Fingers turn a hand drill by this knob, which spins on a steel pin at the end of the crank.

- Pin, measured from the arm's face: a 7 mm shank for 9 mm, then a head 11 mm across and 7 mm high. The pin goes in head last from the knob's free end and is then riveted to the arm, with a tool on the head.
- Float: about 0.2 mm to the arm and 0.2 mm to the head.
- A plug closes the free end and should lie 0.5 mm below the rim. It is 11 mm long and 13.5 mm across, with a snap ring that stands 0.32 mm proud, 2 mm from its inner end.
- The drill's wheel passes 17 mm from the pin's axis, so keep the radius under 14 mm to leave finger room. Length up to 40 mm.
- Up to 100 N across the knob.
- Dusty hands, no oiling. 30,000 a year.

Polypropylene runs on steel without oil, and moulding gives the stepped bore and the grip in one shot. The outside widens steadily from 14 mm at the arm to 22.6 mm at the free end, 35 mm up. So the cavity draws off the narrow end without a split, and only the flutes' shallow front ends must spring past it.

The bore follows the pin with 0.3 mm of play. It is 7.3 mm for the first 8.6 mm, then 11.3 mm for the head, and each step has a little draft. Running on shank and head together, 100 N is spread over about 137 mm², or 0.7 MPa on average. But the fingers push about 18 mm up, beyond the end of the head's bore at 15.6 mm, so the knob tips on the pin. That lever, 9.3 mm from the middle of the bearing area, adds about 2.4 MPa at the head's outer end once the bore has bedded in. The peak of about 3 MPa is still only a tenth of polypropylene's yield strength of some 30 MPa.

Past the head the bore widens to a 13.5 mm socket, which lets in both the pin and the riveting tool. A groove there catches the plug's ring. Its outer flank slopes at 45°, so that the moulding core can jump out of it. Eight flutes, 0.5 mm deep, help the fingers, and both ends are rounded by 1 mm.

The model, in FreeCAD:

```python
"""Knob."""

import FreeCAD as App
import Part
from FreeCAD import Vector

END_PLAY = 0.2
PLASTIC_PLAY = 0.3
KNOB_SIDE = [(7, 0), (8.8, 5), (10.6, 18), (11.1, 28), (11.3, 35)]
KNOB_MOUTH = 13.5
KNOB_EDGE_R = 1
PLUG_SINK = 0.5
PLUG_LENGTH, PLUG_WALL, BARB, BARB_LENGTH = 11, 1.2, 0.32, 2
CORE_DRAFT = 0.1
PIN_D, PIN_LENGTH, PIN_HEAD_D, PIN_HEAD_H = 7, 9, 11, 7  # the knob runs on shank and head
PLUG_AT = KNOB_SIDE[-1][1] - PLUG_SINK - PLUG_LENGTH
KNOB_FLUTES = (8, 9, 27)
FLUTE_R = 4
FLUTE_DEPTH = 0.5


def spline(points):
    """A smooth edge through the points."""
    curve = Part.BSplineCurve()
    curve.interpolate(points)
    return curve.toShape()


def rim(part, z):
    """The outermost round edge at height z."""
    edges = [e for e in part.Edges if isinstance(e.Curve, Part.Circle) and abs(e.Curve.Center.z - z) < 0.01]
    return max(edges, key=lambda e: e.Curve.Radius)


def point_at(curve, z):
    """The point at height z of a curve that rises from the ground."""
    below = Part.makeBox(100, 2, z + 1, Vector(0, -1, -1))
    return max((v.Point for v in curve.common(below).Vertexes), key=lambda p: p.z)


def round_end(point, direction):
    """Half a ball at the point, which bulges in the direction."""
    ball = Part.makeSphere(FLUTE_R, Vector(0, 0, 0), Vector(0, 0, 1), 0, 90, 360)
    ball.Placement = App.Placement(point, App.Rotation(Vector(0, 1, 0), Vector(0, 0, 0), direction, "ZXY"))
    return ball


def flute(side, start, end):
    """A shallow groove with round ends, which follows the side of a grip."""
    curve = spline([Vector(r + FLUTE_R - FLUTE_DEPTH, 0, z) for r, z in side])
    a, b, c = (point_at(curve, z) for z in (start, (start + end) / 2, end))
    path = Part.Arc(a, b, c).toShape()
    first = path.tangentAt(path.FirstParameter)
    last = path.tangentAt(path.LastParameter)
    profile = Part.Wire(Part.Circle(a, first, FLUTE_R).toShape())
    groove = Part.Wire(path).makePipeShell([profile], True, False)
    return groove.fuse([round_end(a, first * -1), round_end(c, last)]).removeSplitter()


length, bore, room, seat = KNOB_SIDE[-1][1], (PIN_D + PLASTIC_PLAY) / 2, (PIN_HEAD_D + PLASTIC_PLAY) / 2, PIN_LENGTH - 2 * END_PLAY
r, floor, catch = KNOB_MOUTH / 2, PLUG_AT - PLASTIC_PLAY, PLUG_AT + BARB_LENGTH
mouth = [(r - PLUG_WALL / 2, floor), (r, floor), (r + BARB, catch), (r, catch + BARB), (r + CORE_DRAFT, length)]
inside = [(bore, 0), (bore + CORE_DRAFT, seat), (room, seat), (room + CORE_DRAFT, seat + PIN_HEAD_H), *mouth]

outer = spline([Vector(x, 0, z) for x, z in KNOB_SIDE])
inner = Part.makePolygon([Vector(x, 0, z) for x, z in [KNOB_SIDE[-1], *inside[::-1], KNOB_SIDE[0]]])
section = Part.Face(Part.Wire([outer, *inner.Edges]))
knob = section.revolve(Vector(0, 0, 0), Vector(0, 0, 1), 360)
knob = knob.makeFillet(KNOB_EDGE_R, [rim(knob, 0), rim(knob, length)])

groove = flute(KNOB_SIDE, *KNOB_FLUTES[1:])
for i in range(KNOB_FLUTES[0]):
    knob = knob.cut(groove.rotated(Vector(0, 0, 0), Vector(0, 0, 1), (i + 0.5) * 360 / KNOB_FLUTES[0]))

result = knob.removeSplitter()
Part.show(result)
```
